- Swings a robot's thumb round its palm by −5 to 90°, and carries the actuator that bends it.
- Datum: the swing axis is y, pointing to the fingertips; −z points away from the palm.
- Swing actuator's horn: from y = −10 to 10, 7 mm radius, reaching down to z = −15. Two 2.1 mm holes run through it along y, at z = 0 and −12.5.
- Room to swing, given at 0°: out to 31 mm from the swing axis the link moves between the palm's plates, at y = −16 and 15. A wall of the palm stands at x = 9 and reaches down to z = −7. The swing actuator's body stays with the palm, at x = ±9, y = ±9.6, z = −9 to 36.
- Thumb actuator: a box at x = ±9.6, y = 0 to 25, z = −67 to −49, fixed by its upper face with two M2.5 screws at y = 4 and 11 that reach 3.5 mm in. The thumb bends about x at y = 36, z = −58.
- Wires leave the horn at z = −15 and plug into the actuator at y = 0, z = −58.
- Load: 23 N at the thumb's tip, 128 mm past its bend.
- The thumb gets knocked. 20 a year.

The horn is held from both sides, so the top of the link is a pair of ears with a 20.15 mm slot. The horn seats on the ear with the M2 threads, and the two long screws draw the other ear in over the 0.15 mm. That leaves no play at a joint whose error grows along the thumb.

With 23 N at y = 164, the ears see 3.8 N m. Over the 23.6 mm between them that is about 160 N each, which 3.4 mm of 7075-T6 carries easily.

Below the slot a solid block, 13 mm thick, takes the actuator's screws. Two side walls run down past the actuator with 0.4 mm of play. They are 3.5 mm thick and take the knocks from the sides in its place. They end level with its lower face, so a knock from below still lands on the actuator, with the block behind it. The walls should run 1 mm further down: then a table top meets them first, and only something narrower than the 20 mm between them reaches the actuator. An 8.2 mm hole at y = −7 leads the wires through the block to the plug. The slot ends 21 mm below the horn, so they can bend gently. I mill it, because slot, seat and channel lie square to each other in one small block.

CAD program (build123d, mm):

```python
"""Left thumb link."""

import functools
import math
from collections import namedtuple
from build123d import *

THUMB_KNUCKLE = (0, 36, -58)
PITCH = {2: 0.4, 2.5: 0.45, 3: 0.5, 4: 0.7, 5: 0.8, 6: 1.0, 8: 1.25}
CLEARANCE = {2: 2.4, 2.5: 2.9, 3: 3.4, 4: 4.5, 5: 5.5, 6: 6.6}
COUNTERBORE = {2: 4.4, 2.5: 5.2, 3: 6.4, 4: 8.2, 5: 9.6, 6: 11}
CAP = "ISO4762"
SUNK = "ISO10642"
Screws = namedtuple("Screws", "head d length grip seats")  # a seat's z points out of the hole
X, Y, Z = Vector(1, 0, 0), Vector(0, 1, 0), Vector(0, 0, 1)
ADD = Mode.ADD
CUT = Mode.SUBTRACT
HOME = Location()


def seat(at, out, x=None):
    """A frame at a point, with its z along out."""
    return Plane(origin=at, x_dir=x, z_dir=out).location


def polar(r, angle):
    return r * math.cos(math.radians(angle)), r * math.sin(math.radians(angle))


def joined(arcs):
    """The face inside a row of points and three-point arcs, with straight lines between them."""
    edges = []
    for this, following in zip(arcs, arcs[1:] + arcs[:1]):
        if len(this) == 3:
            edges.append(Edge.make_three_point_arc(*this))
        if (following[0] - this[-1]).length > 1e-6:
            edges.append(Edge.make_line(this[-1], following[0]))
    return Face(Wire(edges))


def outline(*corners):
    """A sketch through corners (u, v), or (u, v, radius) where they are rounded."""
    points, arcs = [Vector(*c[:2]) for c in corners], []
    for k, (corner, p) in enumerate(zip(corners, points)):
        if len(corner) == 2:
            arcs.append([p])
            continue
        a, b = (points[k - 1] - p).normalized(), (points[(k + 1) % len(points)] - p).normalized()
        half, r = math.acos(a.dot(b)) / 2, corner[2]
        arcs.append([p + a * (r / math.tan(half)), p + (a + b).normalized() * (r / math.sin(half) - r), p + b * (r / math.tan(half))])
    return joined(arcs)


def oblong(u0, u1, v0, v1, *radius):
    return outline((u0, v0, *radius), (u1, v0, *radius), (u1, v1, *radius), (u0, v1, *radius))


def belt(*circles):
    """A sketch that runs anticlockwise round circles (u, v, radius); a negative radius is a hollow, 0 a corner."""
    pairs = zip(circles, circles[1:] + circles[:1])
    normals = [math.degrees(math.atan2(b[1] - a[1], b[0] - a[0]) - math.acos((a[2] - b[2]) / math.dist(a[:2], b[:2]))) for a, b in pairs]
    arcs = []
    for k, (u, v, r) in enumerate(circles):
        sweep = (normals[k] - normals[k - 1]) % 360 - 360 * (r < 0)
        arcs.append([Vector(u, v) + Vector(*polar(r, normals[k - 1] + sweep * t)) for t in ((0, 0.5, 1) if r else (0,))])
    return joined(arcs)


def across(axis, at):
    """The sketch plane square to an axis: u, v are y, z on x; x, z on y; x, y on z."""
    return {"x": Plane.YZ.offset(at), "y": Plane.XZ.offset(-at), "z": Plane.XY.offset(at)}[axis]


def pad(sketch, axis, start, end, mode=ADD):
    extrude(across(axis, min(start, end)) * sketch, abs(end - start), dir={"x": X, "y": Y, "z": Z}[axis], mode=mode)


def boss(seats, d, start, end, mode=ADD):
    with Locations(*[s * Pos(0, 0, (start + end) / 2) for s in (seats if isinstance(seats, list) else [seats])]):
        Cylinder(d / 2, abs(end - start), mode=mode)


def hole(seats, d, start, end):
    boss(seats, d, start, end, CUT)


def turned(*profile, at=HOME, mode=ADD):
    """A profile of corners (radius, z), revolved about the z of a frame."""
    axis = Plane(at)
    revolve(at * (Plane.XZ * outline(*profile)), Axis(axis.origin, axis.z_dir), mode=mode)


def countersink(at, d):
    turned((0, 0), (1.12 * d, 0), (0, -1.12 * d), at=at, mode=CUT)


def clear(screws, sunk=0):
    """Clearance holes, counterbored for the heads over the length sunk."""
    hole(screws.seats, CLEARANCE[screws.d], -screws.grip - 0.01, 0)
    if screws.head == SUNK:
        for s in screws.seats:
            countersink(s, screws.d)
    if sunk:
        hole(screws.seats, COUNTERBORE[screws.d], 0, sunk)


def moved(screws, *frames):
    return screws._replace(seats=[f * s for f in frames for s in screws.seats])


def thread_end(screws):
    return -screws.length - 2 * PITCH[screws.d]


def tap(screws, through=0):
    """Tapped holes: through a wall of that thickness, or blind with the tap drill running on."""
    if through:
        hole(screws.seats, screws.d, -screws.grip, -screws.grip - through)
        return
    pitch = PITCH[screws.d]
    hole(screws.seats, screws.d, -screws.grip, thread_end(screws))
    hole(screws.seats, screws.d - pitch, -screws.grip, thread_end(screws) - 2 * pitch)


DIGIT_HALF = 9
HORN_HALF = 10
FINGER_HALF = 13.5
EAR_R = 8
DIGIT_SCREWS = Screws(CAP, 2.5, 16, 12.5, [seat((DIGIT_HALF - 12.5, 0, z), -X) for z in (25, 32)])
HORN_SLOT = (-HORN_HALF, HORN_HALF + 0.15)  # the horn seats on the tapped ear, and the screws draw the other ear in
HORN_SCREWS = Screws(CAP, 2, 25, 21.5, [seat((0, HORN_HALF + 1.5, z), Y) for z in (0, -12.5)])
THUMB_ACTUATOR = seat(THUMB_KNUCKLE, -Y, Z)


def ear_features():
    """The two ears that are screwed to an actuator's horn."""
    clear(HORN_SCREWS, 2)
    tap(HORN_SCREWS, FINGER_HALF - HORN_HALF)


@functools.cache
def make_thumb_link():
    """Swings about y, and carries the thumb's knuckle actuator."""
    floor, end = THUMB_KNUCKLE[2] + DIGIT_HALF, THUMB_KNUCKLE[1] - 14
    with BuildPart() as link:
        pad(belt((0, 0, EAR_R), (-28, -24, -20), (-FINGER_HALF, floor + 6, 0), (-FINGER_HALF, floor - 18, 0), (FINGER_HALF, floor - 18, 0), (FINGER_HALF, floor + 6, 0), (28, -24, -20)),
            "y", -FINGER_HALF, end)
        pad(oblong(FINGER_HALF, end, floor + 4, 20), "x", -20, 20, CUT)
        pad(oblong(-HORN_HALF, HORN_HALF, -20, end), "z", floor, floor - 18, CUT)
        pad(oblong(*HORN_SLOT, -36, 20, 3.2), "x", -20, 20, CUT)
        hole(Pos(0, -7), 8.2, -30, floor)
        ear_features()
        tap(moved(DIGIT_SCREWS, THUMB_ACTUATOR))
    return link.part


result = make_thumb_link()
```
